Please design the corner upright for a transformer cabinet, 508 mm wide over its side skins. There are four per cabinet, 240 a year, and I would like one piece for all corners.

Heights are from the floor. It stands on a foot at 80 mm. An M10 bolt at 1,472 mm, 23 mm in from the outer corner, ties its front or rear face to the top plate's flange, which lies flat against the inside of that face, and to a lifting strap. The side skin is held by M5 screws at 185, 785 and 1,385 mm, also 23 mm from the corner, with little access behind. The front pair carry three 25 mm cross rails on their front faces, centred at 165, 785 and 1,405 mm. One front upright takes an M10 earth stud at 98 mm.

The bed and top plates leave 8 mm beside them for the upright's side wall. The machine is craned by these uprights: allow 415 kg, shared by four.

Two faces at right angles are needed, one for the bolt and rails and one for the skin. Equal angle, 40 × 40 × 5 mm in S235, gives both straight from stock, so the work is sawing to 1,410 mm and drilling.

The bolt height and the earth stud height lie 687 mm above and below the middle, and the skin screws are symmetrical too. So I drill an 11 mm hole at each end of one leg and three M5 threads in the other. Turned end for end, the same piece fits the opposite hand.

The 5 mm wall holds six turns of M5 thread, so the skin needs no nuts behind it. It also fits the 8 mm beside the plates, with 3 mm to spare. The angle's root does not fit yet: rolled stock has a radius of about 6 mm there, and the top plate's flange, ending 3 mm from the side wall, would ride on it and stand 6 − √(6² − 3²) = 0.8 mm off the leg. I therefore ask the top plate's designer to cut that flange, with its bend, 4 mm shorter at each end before these are made. It then ends 7 mm from the wall, 1 mm clear of the radius, and lies flat on the leg. The model below draws the upright with this radius.

Lifting hardly loads it: 415 × 9.81/4 = 1,018 N on 328 mm² beside the bolt hole is about 3 MPa of direct pull. Above the bolt, 12.5 mm of steel remains to the end, which shears at 1,018/(2 × 12.5 × 5) = 8 MPa.

The part in CadQuery (millimetres):

```python
"""Upright. The origin is on the angle's heel at the middle of its length, 785 mm above the floor; z runs along it."""

import cadquery as cq

CLEAR = {3: 3.4, 4: 4.5, 5: 5.5, 6: 6.6, 8: 9, 10: 11, 12: 13}
PLATE = 5  # holds a full M5 thread
UPRIGHT, UPRIGHT_L = 40, 1410
ROOT_R = 6  # of the rolled angle; the top plate's flange must end 7 from the side wall, to clear it
ROOT_MID = PLATE + ROOT_R * (1 - 0.5 ** 0.5)  # the middle of the root's arc, in x and y
UPRIGHT_GAUGE = 23  # from the angle's heel to its holes
SIDE_ROWS = [-600, 0, 600]
FRAME_BOLT_Z = 687


def pair(pitch):
    return [-pitch / 2, pitch / 2]


upright = (
    cq.Workplane("XY")
    .polyline([(PLATE, UPRIGHT), (0, UPRIGHT), (0, 0), (UPRIGHT, 0), (UPRIGHT, PLATE), (PLATE + ROOT_R, PLATE)])
    .threePointArc((ROOT_MID, ROOT_MID), (PLATE, PLATE + ROOT_R))
    .close()
    .extrude(UPRIGHT_L / 2, both=True)
)
frame_holes = (
    cq.Workplane("XZ")
    .pushPoints([(UPRIGHT_GAUGE, z) for z in pair(2 * FRAME_BOLT_Z)])
    .circle(CLEAR[10] / 2)
    .extrude(-PLATE)
)
side_holes = (
    cq.Workplane("YZ")
    .pushPoints([(UPRIGHT_GAUGE, z) for z in SIDE_ROWS])
    .circle(5 / 2)
    .extrude(PLATE)
)

result = upright.cut(frame_holes).cut(side_holes)
```
